A 200 mm toy propeller hangs on this shaft, with a driven gear at the other end. Heights are from the shaft's lower end. The gear's hub, bored 3 mm, is locked by an M1.6 screw at about 2.9 mm, and must be free to sit up to 1 mm higher or lower. Two bronze bushes with 3 mm bores, each 4 mm long, are centred at 13.2 and 33.7 mm. The propeller's 3 mm bore starts at 35.7 mm; from 40.2 to 46.7 mm it has a flat 1.17 mm from the axis, and an M1.6 screw crosses it at 43.2 mm. The shaft carries 25 mN m and 1.4 N of lift at 4,000 rpm, up to 1.7 N of lift on a full pack, and gets knocked in crashes. Volume: 240,000 a year.

Everything on this shaft has the same 3 mm bore, so I keep it one plain diameter: rod cut to 50.7 mm and ground centreless to 2.96 mm, which leaves 0.04 mm in the bushes. Stainless 420, left unhardened so that it mills and taps easily, resists rust better than plain steel. Torque hardly loads it: 16 × 25 / (π × 2.96³) = 5 MPa in the plain rod, and a few times that at the cross hole.

Two flats, both 1.15 mm from the axis, are milled on the same side in one holding with the cross hole, so they line up. The lower one is 3.6 mm long, centred on the hub's screw, and gives that screw its 1 mm of travel each way.

The upper flat runs from 40.2 mm to the top. It turns the propeller, and its shoulder stops the propeller where the screw holes meet. The hole is tapped M1.6 right through the steel, so the plastic hub needs no thread. Both ends have 0.3 mm chamfers, to enter the bushes without scoring them.

The model, in FreeCAD:

```python
"""Rotor shaft. A plain rod, from its lower end, with two flats toward +y; tapped M1.6 across for the propeller."""

import FreeCAD as App
import Part
from FreeCAD import Vector

SHAFT_D, SHAFT_PLAY, SHAFT_CHAMFER, SHAFT_Z, SHAFT_TOP, PIN_Z = 3, 0.04, 0.3, 46.3, 97, 89.5
FLAT_Y, FLAT_Z, NOTCH_L = 1.15, 86.5, 3.6       # the shaft's flats, for the propeller above and the hub's screw below
HUB_SCREW_Z = 49.2
SHAFT_FLATS = ((HUB_SCREW_Z - NOTCH_L / 2, HUB_SCREW_Z + NOTCH_L / 2), (FLAT_Z, SHAFT_TOP))
PIN_D = 1.6


def slab(x0, x1, y0, y1, z0, z1):
    return Part.makeBox(x1 - x0, y1 - y0, z1 - z0, Vector(x0, y0, z0))


shaft = Part.makeCylinder((SHAFT_D - SHAFT_PLAY) / 2, SHAFT_TOP - SHAFT_Z)
shaft = shaft.makeChamfer(SHAFT_CHAMFER, [e for e in shaft.Edges if isinstance(e.Curve, Part.Circle)])
for z0, z1 in SHAFT_FLATS:
    shaft = shaft.cut(slab(-SHAFT_D, SHAFT_D, FLAT_Y, SHAFT_D, z0 - SHAFT_Z, z1 - SHAFT_Z))
shaft = shaft.cut(Part.makeCylinder(PIN_D / 2, 2 * SHAFT_D, Vector(0, -SHAFT_D, PIN_Z - SHAFT_Z), Vector(0, 1, 0)))

result = shaft
Part.show(result)
```
